- Turns the pull of a small air cylinder into the rocking of a 16 mm shaft, whose fingers lift a sheet's corner.
- Datum: the shaft's axis; x to the right, z up.
- The cylinder is pivoted at x -240, z 50. Its stroke is 50, and it pulls to the left with 245 N, at most 285 N.
- With the rod out, its eye is at x 25, z 71. The eye turns on a shoulder screw with an M8 thread.
- The fingers need 430 N at 39 from the shaft, and about 39 degrees of swing.
- Oily steel dust. 40 a year.

The rod's line passes 69 from the shaft, so 245 N gives 17 N m, and 17 / 0.039 is the 430 N the fingers need.

The crank's holes are 75.3 apart. Over the 50 stroke the eye moves from 25 right of the shaft to 25 left of it, so the lever stays nearly constant and the swing is 39 degrees.

The shape is a plain slot outline, 28 wide, laser cut from 10 mm S355. Beside the 16.1 bore 6 mm is left on each side. At the cylinder's 285 N this section sees about 19 MPa. The bore gives the shaft 0.1 of play for assembly, and the crank is then welded to it, since a key would cost more and could work loose.

The 10 thickness gives the M8 thread 1.25 diameters. Zinc plating after welding keeps rust off without filling the holes as paint would.

The model, in FreeCAD:

```python
"""Peeler crank, drawn flat from the shaft's axis: y here is the brief's z, and z runs through the thickness."""

import FreeCAD as App
import Part
from FreeCAD import Vector

PEEL_T = 10
PEEL_PIN = (25, 71)
PEEL_PLAY = 0.1
PEEL_SHAFT = (16, 268)


def bore(d, z0, z1, spot=(0, 0)):
    return Part.makeCylinder(d / 2, z1 - z0, Vector(spot[0], spot[1], z0))


shaft = Vector(0, 0, 0)
pin = Vector(PEEL_PIN[0], PEEL_PIN[1], 0)
along = Vector(pin).normalize() * (28 / 2)
side = Vector(-along.y, along.x, 0)

outline = Part.Wire([
    Part.LineSegment(shaft - side, pin - side).toShape(),
    Part.Arc(pin - side, pin + along, pin + side).toShape(),
    Part.LineSegment(pin + side, shaft + side).toShape(),
    Part.Arc(shaft + side, shaft - along, shaft - side).toShape(),
])

piece = Part.Face(outline).extrude(Vector(0, 0, PEEL_T))
piece = piece.cut(bore(PEEL_SHAFT[0] + PEEL_PLAY, 0, PEEL_T))
piece = piece.cut(bore(8, 0, PEEL_T, PEEL_PIN))

result = piece
Part.show(result)
```
